The sealed half of a capacitance sensor holds a permanent vacuum behind a foil. Depths run from the foil's face.

- Foil: alloy 625, free over 26 mm, edge at 30 mm. It is joined there to a matching ring and must stay tight.
- Electrode: 22 mm across, from 0.15 to 1.55 mm. Its pin's 4.8 mm head reaches 2.35 mm.
- Insulating feedthrough on the axis: 10.96 mm across, from 3 to 7.5 mm, with a live 2.5 mm pin reaching 10.65.
- At (-8.2, -4.75): a filter disc 5 mm across, from 6.5 to 7.5 mm, then a thimble 5.2 mm across standing outwards.
- At (8.2, -4.75): a 3.18 mm pumping tube from 5.5 mm outwards.

Both side fittings need a gas path to the electrode's space. At 310 kPa the foil is pressed this way and needs backing at its rim. A 34.2 mm shield surrounds it. Yearly need: 6,000.

Alloy 625 matches the foil's expansion. The body is turned, drilled and stress relieved, 30 mm across and 8.5 high, with its land lapped after the pumping tube and feedthrough are in. It has no threads to trap gas.

A lip 0.5 mm thick beside a 1 mm groove lets the foil's edge be welded with little heat. A step 0.01 mm deep at 26 mm fixes the foil's working diameter. From there a cone falls to 0.03 mm at 23 mm and backs the foil's rim under overpressure.

The chamber, 23 mm across and 3 deep, leaves 0.5 mm round the electrode and 0.65 behind the pin's head. The feedthrough enters from this side into an 11 mm seat and stops on a 1 mm ledge, which sets its depth. The ledge's 8 mm bore clears the live pin by 2.75 mm.

Seats of 5.25 × 2 and 3.25 × 3 mm locate thimble and tube. A 2 mm passage joins each to the chamber.

CAD program (build123d, mm):

```python
"""Reference housing."""

from build123d import *

CAPSULE_D = 30
FOIL_FREE = 26
LIP_T, LIP_GROOVE, LIP_H = 0.5, 1, 0.6  # weld lip on each side of the foil
EDGE_STEP = 0.01
BACKING = 0.03
HOUSING_H, CHAMBER_D, CHAMBER_DEEP, COLLAR_SEAT, LEDGE_BORE = 8.5, 23, 3, 11, 8
COLLAR_L = 4.5
GETTER_AT = (-8.2, -4.75)
CAP_SEAT = 5.25
CAP_SEAT_DEEP = 2
PINCH_AT = (8.2, -4.75)
PINCH_SEAT = 3.25
PINCH_DEEP = 3
PASSAGE_D = 2
UP = (Align.CENTER, Align.CENTER, Align.MIN)


def sleeve(d, bore, length):
    with BuildPart() as piece:
        Cylinder(d / 2, length, align=UP)
        Hole(bore / 2)
    return piece.part


def lip_groove(z):
    return Pos(Z=z) * sleeve(CAPSULE_D, CAPSULE_D - 2 * LIP_H, LIP_GROOVE)


with BuildPart() as housing:
    Cylinder(CAPSULE_D / 2, HOUSING_H, align=UP)
    add(lip_groove(LIP_T), mode=Mode.SUBTRACT)
    Cylinder(FOIL_FREE / 2, EDGE_STEP, align=UP, mode=Mode.SUBTRACT)  # fixes the foil's working diameter
    with Locations((0, 0, EDGE_STEP)):  # backs the foil's rim at overpressure
        Cone(FOIL_FREE / 2, CHAMBER_D / 2, BACKING - EDGE_STEP, align=UP, mode=Mode.SUBTRACT)
    Cylinder(CHAMBER_D / 2, CHAMBER_DEEP, align=UP, mode=Mode.SUBTRACT)
    Cylinder(COLLAR_SEAT / 2, CHAMBER_DEEP + COLLAR_L, align=UP, mode=Mode.SUBTRACT)
    with Locations((0, 0, HOUSING_H)):
        Hole(LEDGE_BORE / 2)
        with Locations(GETTER_AT):
            CounterBoreHole(PASSAGE_D / 2, CAP_SEAT / 2, CAP_SEAT_DEEP, HOUSING_H - CHAMBER_DEEP)
        with Locations(PINCH_AT):
            CounterBoreHole(PASSAGE_D / 2, PINCH_SEAT / 2, PINCH_DEEP, HOUSING_H - CHAMBER_DEEP)

result = housing.part
```
